An oil-filled underwater thruster needs an end piece that carries its shaft and keeps the sea out. The housing is 100 mm outside and 82 mm in bore, with four M4 threads on radius 45.5 in its end face. Outward from that face, a bearing pair of 17 × 35 × 20 mm sits from 5 to 25 mm, a lip seal of 17 × 30 × 7 from 34 to 41, and the propeller's hub begins at 55. The motor's windings end 25 mm inside. A ring 8 mm thick with a 72.4 mm bore, which carries the propeller's duct, must be centred outside. The shaft's retaining clip, 25 mm across when spread, goes on from the seal's side. Thrust is 850 N either way, and the oil is at sea pressure. Thirty a year.

Bearing, seal and housing must share one axis, so this is a turned part. I use 6061 bar. The oil balances the sea, so the walls carry thrust but no depth pressure.

The bearing pair sits in a 35 mm bore between a shoulder and a groove for a bore clip, which hold it against thrust both ways. Beyond it a 27 mm throat lets the spread shaft clip through, and still gives the 30 mm seal a step to stop on.

A spigot enters the housing by 19 mm and ends 6 mm short of the windings. Its groove is 4 mm wide, and squeezes a 3 mm O-ring by about 22% against the bore.

Outside, a 10 mm flange takes the four screws, and a 72 mm pilot centres the duct's ring. From there the body tapers toward the propeller's hub.

The part in OpenSCAD (millimetres):

```openscad
// End bell. z runs along the shaft toward the propeller; the housing's end face lies at z = 245.

$fn = 96;

clear_m4 = 4.5;
body_d = 100;
body_bore = 82;
body_end = 245;
body_screw_r = 45.5;
bell_z = 226;
bell_flange = 10;
bell_end = 288;
spider_t = 8;
main_bearing_z = 250;
seal_z = 279;
throat_r = 13.5;  // the shaft's clip needs 25 across, spread on its fitting cone
eps = 0.1;

r_out = body_d / 2;
r_in = body_bore / 2;

// Half the section of the bell, as [r, z] corners, to revolve about z.
bell_section = [
    [18, bell_z],
    [r_in - 0.85, bell_z],
    [r_in - 0.05, bell_z + 0.8],
    [r_in - 0.05, bell_z + 6],
    [r_in - 2.35, bell_z + 6],
    [r_in - 2.35, bell_z + 10],
    [r_in - 0.05, bell_z + 10],
    [r_in - 0.05, body_end],
    [r_out, body_end],
    [r_out, body_end + bell_flange],
    [36, body_end + bell_flange],
    [36, body_end + bell_flange + spider_t],
    [28, bell_end],
    [15.5, bell_end],
    [15, bell_end - 0.5],
    [15, seal_z],
    [throat_r, seal_z],
    [throat_r, main_bearing_z + 22],
    [15.5, main_bearing_z + 22],
    [15.5, main_bearing_z + 20],
    [17.5, main_bearing_z + 20],
    [17.5, main_bearing_z],
    [18.5, main_bearing_z],
    [18.5, main_bearing_z - 1.6],
    [17.5, main_bearing_z - 1.6],
    [17.5, bell_z + 0.5]
];

module bell_screw_holes() {
    for (a = [45 : 90 : 315])
        rotate([0, 0, a])
            translate([body_screw_r, 0, body_end - eps])
                cylinder(d = clear_m4, h = bell_flange + 2 * eps);
}

module end_bell() {
    difference() {
        rotate_extrude() polygon(bell_section);
        bell_screw_holes();
    }
}

end_bell();
```
